When someone hauls a pool cleaner out by its hose, 150 N tries to draw the hose spigot out of the neck. This part stops it, at the spigot's inner end. The datum is the underside of a thrust washer, 46.4 mm across with a 38.6 mm hole, on which the part bears. Below it the spigot has a groove with a root of 36.6 mm. The groove ends 10 mm down at a square ledge 38.2 mm across, and a tapered lip of 3.5 mm follows. The part goes on over that lip. It must then pass through a 48.4 mm hole with the spigot, and an owner must be able to take it off with a flat screwdriver. It lies in chlorinated water; 30,000 are needed a year.

The part has to pass a 38.2 mm lip and then sit in a 36.6 mm groove, so it is a split ring that snaps over. A wire circlip would need a narrower groove and would press the washer on a thin line; a moulded sleeve with a flange spreads the load.

The flange is 46.4 mm across, as wide as the washer, and passes the 48.4 mm hole. The sleeve is 10 mm long and 3.4 mm thick, and its end bears on the ledge over 92 mm2: 1.6 MPa at 150 N.

Each side opens by 0.8 mm. In the 4.9 mm wide flange that is 0.8 / 20.8² x 2.45 = 0.45 % strain on average, and about twice that opposite the gap, which ASA takes. The gap is 2.5 mm wide, so a blade turned in it spreads the ring. It is injection moulded and gated opposite the gap, which keeps a weld line out of the most strained place.

CAD program (build123d, mm):

```python
"""Swivel collar. A split, flanged sleeve that snaps over the spigot's lip into its groove; a blade turned in the gap opens it again"""

import math
from build123d import *

def tan(degrees):
    return math.tan(math.radians(degrees))


DRAFT = 1
CORE_DRAFT = 0.6
NECK_TOP = 103
HOUSING_BOTTOM = 85
BEARING_BORE_R = 19.5
SWIVEL_PLAY = 0.2
SWIVEL_TAPER = (NECK_TOP - HOUSING_BOTTOM) * tan(CORE_DRAFT)
THRUST_R = 23.2
SWIVEL_COLLAR_HEIGHT = 10
COLLAR_SLEEVE = 3.4
COLLAR_FLANGE = 3
COLLAR_GROOVE = 0.8
COLLAR_GAP = 2.5
JOURNAL_R = BEARING_BORE_R - SWIVEL_PLAY
JOURNAL_END_R = JOURNAL_R - SWIVEL_TAPER


def polygon(points, plane=Plane.XZ):
    with BuildSketch(plane) as sketch:
        with BuildLine():
            Polyline(*points, close=True)
        make_face()
    return sketch.sketch


def collar_gap():
    with BuildPart() as gap:
        with BuildSketch(Plane.XY.offset(-SWIVEL_COLLAR_HEIGHT)):
            Rectangle(THRUST_R + 1, COLLAR_GAP, align=(Align.MIN, Align.CENTER))
        extrude(amount=SWIVEL_COLLAR_HEIGHT, taper=-DRAFT)
    return gap.part


bore, height = JOURNAL_END_R - COLLAR_GROOVE, SWIVEL_COLLAR_HEIGHT
with BuildPart() as collar:
    sleeve = [(bore + COLLAR_SLEEVE + 0.8, -COLLAR_FLANGE), (bore + COLLAR_SLEEVE + 0.1, -COLLAR_FLANGE - 0.7), (bore + COLLAR_SLEEVE, -height), (bore, -height), (bore + 0.1, -0.4), (bore + 0.5, 0)]
    revolve(polygon([(THRUST_R, 0), (THRUST_R, -COLLAR_FLANGE), *sleeve]), Axis.Z)
    add(collar_gap(), mode=Mode.SUBTRACT)

result = collar.part
```
